Near its lower edge, the side shell of a delivery robot needs one fixing carried out from the frame's bottom rail, a 25 mm square steel tube centred 150 mm from the robot's middle with its top 180 mm above the ground. The shell's inner face stands upright at 269.3 mm from the middle, and an M4 screw comes through it from outside at a height of 192 mm. A knee or foot may press 300 N inward or downward there, wheel spray reaches it, and the yearly need is 40.

The bracket must reach 107 mm beyond the rail and offer an upright face at its end. I bend both from one piece of 1.5 mm mild steel: a channel 26 mm wide and 21 mm high that lies on the rail, with its end folded up as the shell's seat.

A downward 300 N gives 32 N·m at the rail's edge, about 100 MPa in the channel. The fold is the weaker place, as the reliefs leave it only 18 mm wide. The middle of the shell's 2.7 mm wall lies 5.4 mm out from their inner ends, so the same load puts 1.6 N·m on the fold, about 240 MPa. That is mild steel's yield point at the surface; the whole section gives way at about 2.4 N·m, so it holds with half as much again in hand. An inward push goes straight along the channel. The folded end stands 0.2 mm in front of the two flanges, so they back it before it can bend far.

Reliefs at the two corners let the three folds meet without tearing. The root covers 22.5 mm of the rail's width for welding. The 6 mm hole, 12 mm above the base, takes an M4 rivet nut and is drilled on the welded frame.

The model, in CadQuery:

```python
"""Sill tab. A channel that lies on a lower rail; X runs outward from the rail's middle line, Z up from its top. Its end is folded up over the ends of both flanges, which back it."""

import cadquery as cq

THIN = 1.5
WALL_Y = 272
SHELL_T = 2.7
TAB_W = 26
TAB_ROOT = 10
SILL_TAB_H = 21
SILL_SCREW = (325, 192)
RAIL_TUBE = (25, 1.5, 3)
RAIL = RAIL_TUBE[0]
RAIL_Y = 150
LOWER_Z = 167.5
RIVET_NUT = {3: (5, 9), 4: (6, 11), 5: (7, 12), 6: (9, 15)}  # by thread: hole and length; only the hole is drawn here

reach, half, bend = WALL_Y - SHELL_T - RAIL_Y, TAB_W / 2, 2 * THIN + 1
length = TAB_ROOT + reach - THIN - 0.2

# channel
inside = (
    cq.Workplane("XY", origin=(-TAB_ROOT, 0, THIN))
    .box(length, TAB_W - 2 * THIN, SILL_TAB_H - THIN, centered=(False, True, False))
    .edges("|X and <Z")
    .fillet(THIN)
)
tab = (
    cq.Workplane("XY", origin=(-TAB_ROOT, 0, 0))
    .box(length, TAB_W, SILL_TAB_H, centered=(False, True, False))
    .edges("|X and <Z")
    .fillet(2 * THIN)
    .cut(inside)
)

# corner reliefs
tab = tab.cut(cq.Workplane("XY", origin=(reach, 0, 0)).box(2 * bend, TAB_W, 2 * bend))

# folded end
inside = (
    cq.Workplane("XY", origin=(0, 0, THIN))
    .box(reach - THIN, 2 * (half - bend), SILL_TAB_H - THIN, centered=(False, True, False))
    .edges("|Y and >X and <Z")
    .fillet(THIN)
)
fold = (
    cq.Workplane("XY")
    .box(reach, 2 * (half - bend), SILL_TAB_H, centered=(False, True, False))
    .edges("|Y and >X and <Z")
    .fillet(2 * THIN)
    .cut(inside)
)
end = cq.Workplane("XY", origin=(reach - THIN, 0, bend)).box(
    THIN, TAB_W, SILL_TAB_H - bend, centered=(False, True, False)
)
tab = tab.union(fold).union(end)

# rivet nut hole
hole = (
    cq.Workplane("YZ", origin=(reach, 0, SILL_SCREW[1] - LOWER_Z - RAIL / 2))
    .circle(RIVET_NUT[4][0] / 2)
    .extrude(-THIN)
)

result = tab.cut(hole)
```
